Each end of a contactor's 24 V coil, 0.22 A in 0.224 mm wire, needs a small terminal that joins it to a stiff link from the screw terminals; one shape must serve both ends, 2,000,000 a year. Measured forward from the front face of its socket on the coil former, the terminal is pushed back into a slot of 2.4 x 0.3 mm, 1.8 mm long, with a recess at least 3.4 mm wide behind it, and must stay clear of the winding, which starts 3.7 mm behind the face. A suppressor's lead, 0.8 mm thick, crosses its outer side at 0.4 mm, and the link, 2.4 mm wide, ends at 8 mm with its inner face 1 mm further out than the slot's outer side; all joints are soldered, and the coil reaches 95 °C.

The current is tiny, so holding and soldering decide the shape. I stamp it from 0.3 mm phosphor bronze, which is hard enough for thin barbs, and tin it for soldering.

The barbs are 3 mm across and are forced through the 2.4 mm slot into the recess. A shoulder 3.6 mm wide stops on the socket's face, so the terminal is caught with 0.1 mm of play before the coil is wound. Its rear end stays 0.3 mm short of the winding. The shoulder also gives the suppressor's lead a wider face to be soldered to.

Tags reach 3.5 mm to both sides of the middle. Whichever end of the coil the terminal serves, one of them points toward the wire.

Further forward the strip is cranked 1 mm outward and laps the link over 2.6 mm. The 5.7 mm between tags and link can flex: 3 × 110,000 × 0.0054 / 5.7³ = 9.6 N/mm, so 0.2 mm of misfit takes less than 2 N to close for soldering.

The model, in CadQuery:

```python
"""Coil terminal.

Y runs forward from its rear end, which lies 3.4 mm behind the socket's front face; Z runs outward from the slot's inner side.
STEM_Z and SOCKET_Z are measured forward from the contactor's mounting panel, STEM_X and LINK_X sideways from its middle.
"""

import math

import cadquery as cq

SEAT_PLAY = 0.1
LINK_X = 19.8
LINK_W = 2.4
STEM_X = 18.5
STEM_T = 0.3
STEM_Z = 37.6
SOCKET_Z = (39.2, 41)


def about(width, middle=0):
    return middle - width / 2, middle + width / 2


def symmetric(half):
    """A closed outline from its right half."""
    return [*half, *((-x, y) for x, y in reversed(half))]


STEM, STEM_CRANK = LINK_W / 2, LINK_X - STEM_X - STEM_T
STEM_BARB, STEM_SHOULDER = SOCKET_Z[0] - SEAT_PLAY - STEM_Z, SOCKET_Z[1] - STEM_Z
STEM_TAG, TAG_REACH = about(1, STEM_SHOULDER + 1.8), 3.5
BEND_R = 0.9  # inside of the bends
BENDS, STEM_END = (7.5, 10.7), 14
PLAN = symmetric([(STEM - 0.1, 0), (STEM + 0.3, STEM_BARB), (STEM, STEM_BARB), (STEM, STEM_SHOULDER),
                  (STEM + 0.6, STEM_SHOULDER), (STEM + 0.6, STEM_TAG[0]), (TAG_REACH, STEM_TAG[0]),
                  (TAG_REACH, STEM_TAG[1]), (STEM, STEM_TAG[1]), (STEM, 15)])

# Corners of the cranked section, mitred to keep the sheet's thickness
miter = STEM_T / 2 * math.tan(math.atan2(STEM_CRANK, BENDS[1] - BENDS[0]) / 2)
lower = [(BENDS[0] + miter, 0), (BENDS[1] + miter, STEM_CRANK)]
upper = [(BENDS[0] - miter, STEM_T), (BENDS[1] - miter, STEM_CRANK + STEM_T)]

terminal = (
    cq.Workplane("YZ")
    .polyline([(0, 0), *lower, (STEM_END, STEM_CRANK), (STEM_END, STEM_CRANK + STEM_T), *reversed(upper), (0, STEM_T)])
    .close()
    .extrude(10, both=True)
)
for (y, z), radius in [
    (upper[0], BEND_R),
    (lower[0], BEND_R + STEM_T),
    (lower[1], BEND_R),
    (upper[1], BEND_R + STEM_T),
]:
    terminal = terminal.edges(cq.selectors.NearestToPointSelector((0, y, z))).fillet(radius)

# Flat outline
terminal = terminal.intersect(cq.Workplane("XY").polyline(PLAN).close().extrude(40, both=True))

result = terminal
```
